This part is the turning shell of a wheel motor: it joins a steel-backed magnet ring to the gear drive and to a brake disc, at up to 2,300 rpm and 4.5 N m, and 240 are made a year. From the ring's open end, the ring (96 mm outside) fills 0 to 32 mm; two bearings of 28 mm outside, with a spacer between, fill 40.5 to 61.5 mm; and the gear hub's 54 mm flange bolts on at 64 mm with three M3 screws on a 42 mm circle and a 28 mm spigot. A fixed brake, 83 mm outside and 40 mm in bore, stands inside from 41 to 58 mm, its disc at 51 to 53.5 mm has a 32.2 mm hexagonal hole to be driven by, an encoder ring of 25 × 31 mm needs a face at 39 mm, and the housing around has a 104 mm bore.

A cup with a hub standing up inside it answers all of this: the wall holds the magnets, the hub holds the bearings, and the fixed brake sits in the ring-shaped room between them.

The magnet ring brings its own steel, so the cup can be aluminium. It is turned from bar in two chuckings. The outside is 100 mm, 2 mm clear of the housing, which leaves a 2 mm wall round the magnets. The magnet ring is glued in, as its seat is 0.05 mm wider. The bearings are pressed in by 0.012 mm, but aluminium grows more than their steel and that grip is gone some 40 °C warmer, so their outer rings also get retaining compound.

The hub's outside is a hexagon of 32 mm across flats, which drives the brake disc directly. Its corners measure 37 mm and clear the brake's 40 mm bore, and 2 mm of wall remains over the bearings. A conical nose, 31 mm at its tip, helps it find the disc blind. The hexagon must be milled down to 59 mm inside the cup, which takes a long cutter.

The end wall is 5 mm thick, enough for the M3 threads, and 1 mm clear of the brake.

The part in CadQuery (millimetres):

```python
"""Rotor cup. The magnet ring's open end lies at z = 34, and z runs toward the gear hub."""

import math
import cadquery as cq


def cos(angle):
    return math.cos(math.radians(angle))


SEAT = 0.012  # interference of a bearing's outer ring, which turns under its load
ROTOR_BEARING = (15, 28, 7)  # 6902
MAGNETS = (34, 66)  # from and to
MAGNET_D = 96
ROTOR_D, ROTOR_ROOM_D, ROTOR_WALL = 100, 94, (93, 98)
ROTOR_HUB_AT, ROTOR_HEX, ROTOR_NOSE_D = 73, 32, 31  # the hexagon drives the brake's disc, and its conical nose finds it
ROTOR_BEARING_AT, ROTOR_END = 74.5, ROTOR_WALL[1]
ROTOR_SHOULDER_D = 24  # bore of the shoulder that the first bearing's outer ring rests on
SUN_SCREW_R = 21


def contour(z, steps, edge, bore=False):
    """Points (r, z) of a turned face that starts at z; steps are (diameter, end). Its exposed corners are chamfered."""
    way, points = -1 if bore else 1, []
    for k, (d, end) in enumerate(steps):
        ends = []
        for other in (k - 1, k + 1):
            rise = way * (d - steps[other][0]) / 2 if 0 <= other < len(steps) else 9
            ends.append(min(edge, 0.4 * (end - z), rise if rise < 0.35 else 0.5 * rise) if rise > 0 and d else 0)
        a, b = ends
        lead_a, lead_b = [edge if 0 < size < 0.1 else size for size in ends]
        points += [(d / 2 - way * a, z), (d / 2, z + lead_a), (d / 2, end - lead_b), (d / 2 - way * b, end)]
        z = end
    return list(dict.fromkeys((round(r, 4), round(z, 4)) for r, z in points))


def turned(points):
    return cq.Workplane("XZ").polyline(points).close().revolve(360, (0, 0, 0), (0, 1, 0))


ROTOR_OUTSIDE = contour(MAGNETS[0], [(ROTOR_D, ROTOR_END)], 0.4)
ROTOR_BORE = contour(
    MAGNETS[0],
    [
        (MAGNET_D + 0.05, MAGNETS[1]),
        (ROTOR_ROOM_D, ROTOR_HUB_AT),
        (ROTOR_SHOULDER_D, ROTOR_BEARING_AT),
        (ROTOR_BEARING[1] - SEAT, ROTOR_END),
    ],
    0.4,
    bore=True,
)
ROTOR_NOSE_L = (ROTOR_HEX / cos(30) - ROTOR_NOSE_D) / 2 + 0.2

room = (
    cq.Workplane("XY", origin=(0, 0, ROTOR_HUB_AT))
    .circle(ROTOR_ROOM_D / 2)
    .polygon(6, ROTOR_HEX / cos(30))
    .extrude(ROTOR_WALL[0] - ROTOR_HUB_AT)
)
nose = turned(
    [(ROTOR_NOSE_D / 2 + ROTOR_NOSE_L, ROTOR_HUB_AT + z) for z in (0, ROTOR_NOSE_L)]
    + [(ROTOR_NOSE_D / 2, ROTOR_HUB_AT)]
)
sun_screws = (
    cq.Workplane("XY", origin=(0, 0, ROTOR_WALL[0]))
    .polarArray(SUN_SCREW_R, 30, 360, 3)
    .circle(3 / 2)
    .extrude(ROTOR_END - ROTOR_WALL[0])
)

cup = turned(ROTOR_OUTSIDE + ROTOR_BORE[::-1]).cut(room).cut(nose).cut(sun_screws)

result = cup
```
